In the base of a robot, a cable bundle begins a slack winding that follows the waist's turns. Its fixed end must be held well below the deck that it hangs from.

Measured from the midpoint of two M4 threads in the deck's underside, 18 mm apart on a line square to the radius:

- The bundle, 19 mm in diameter, runs parallel to the line of the threads. Its centre is 87 mm below the deck and 1.5 mm toward the waist axis.
- A cable tie must hold it there without sliding off.
- The waist axis is 80 mm away. A reducer fills the room inside a radius of 71 mm, down to 26 mm below the deck, and the column's wall begins at 94 mm.
- Allow for a 30 N pull by a fitter at the tie.
- Wires must not chafe. The place is dry and closed.

We need 1,500 a year.

A folded angle does this with one bend: a short foot under the deck and a long leg down to the winding. It is laser cut from 2 mm DC01, which folds well, then zinc plated.

The leg is 90 mm long. Near its end is a slot of 16 × 4 mm, which leaves a 5 mm land. The tie goes through the slot, over the tip and round the bundle, so it cannot slip off. The leg's inner face stands 8 mm outward of the screws, and a 19 mm bundle lying on it has its centre where it is wanted.

A width of 30 mm takes both screws. It also keeps the leg's outer corners at √(90² + 15²) = 91 mm from the waist axis, inside the 94 mm wall.

The 30 N pull acts about 83 mm from the bend: 2.5 N m on 30 × 2² / 6 = 20 mm³, less 1% for the rounded edges, gives 126 MPa, under the sheet's lowest yield of 140.

The laser leaves sharp edges, and the tie presses the wires against those of the slot and the tip, where they would chafe. So all the leg's edges, the slot's too, are rounded to 0.5 mm while the blank is flat, ahead of folding and plating. The rounding runs on past the bend, along the foot's sides.

The model, in build123d:

```python
"""Cable bracket, drawn upside down: the foot's face on the deck is z = 0, midway between the screws; z points down from the deck, x away from the waist axis."""

from collections import namedtuple
from build123d import *

Thread = namedtuple("Thread", "pitch clear head key")
METRIC = {3: Thread(0.5, 3.4, 5.5, 2.5), 4: Thread(0.7, 4.5, 7, 3), 5: Thread(0.8, 5.5, 8.5, 4), 6: Thread(1, 6.6, 10, 5)}
TIE_T = 2
BRACKET_LEGS = {"base": 90, "forearm": 22}
BRACKET_W, BRACKET_PITCH, BRACKET_FOOT = 30, 18, 10
BRACKET_EDGE = 0.5  # radius on the leg's cut edges, so that the wires don't chafe


def spun(profile, radii=()):
    """A profile (r, z) turned about z; radii: (index of a corner, its radius)."""
    with BuildPart() as body:
        with BuildSketch(Plane.XZ) as sketch:
            Polygon(*profile, align=None)
            for k, r in radii:
                fillet(sketch.vertices().sort_by_distance((*profile[k], 0))[0], r)
        revolve(axis=Axis.Z)
    return body.part


def disc(d, z0, z1, bore=0.0):
    return spun([(bore / 2, z0), (d / 2, z0), (d / 2, z1), (bore / 2, z1)])


def cut_at(face, points, body):
    add([face * Pos(*p) * body for p in points], mode=Mode.SUBTRACT)


def drill(face, points, d, depth, above=1.0):
    cut_at(face, points, disc(d, -depth, above))


BRACKET_HOLES = [(0, -BRACKET_PITCH / 2), (0, BRACKET_PITCH / 2)]


def angle_section(foot, leg, t):
    """An angle in the XZ plane: the foot lies on z = 0 toward -x, the leg stands with its back on x = 0."""
    with BuildSketch(Plane.XZ) as sketch:
        Polygon((-foot, 0), (0, 0), (0, leg), (-t, leg), (-t, t), (-foot, t), align=None)
        fillet(sketch.vertices().sort_by_distance((-t, t, 0))[0], t)
        fillet(sketch.vertices().sort_by_distance((0, 0, 0))[0], 2 * t)
    return sketch.sketch


leg = BRACKET_LEGS["base"]

with BuildPart() as sheet:
    extrude(Pos(BRACKET_FOOT, 0) * angle_section(BRACKET_FOOT + 6, leg, TIE_T), amount=BRACKET_W / 2, both=True)
    drill(Pos(0, 0, TIE_T), BRACKET_HOLES, METRIC[4].clear, TIE_T)
    with BuildSketch(Plane.YZ):
        with Locations((0, leg - 7)):
            SlotOverall(16, 4)
    extrude(amount=BRACKET_FOOT + 1, mode=Mode.SUBTRACT)
    tip = sheet.edges().filter_by(Axis.X).sort_by(Axis.Z)[-2:]
    faces = sheet.faces().filter_by(Axis.X).sort_by(Axis.X)[-2:]  # the leg's two; the lowest edge of each runs smoothly into the bend
    fillet([*tip, *[edge for face in faces for edge in face.edges().sort_by(Axis.Z)[1:]]], BRACKET_EDGE)

result = sheet.part
```
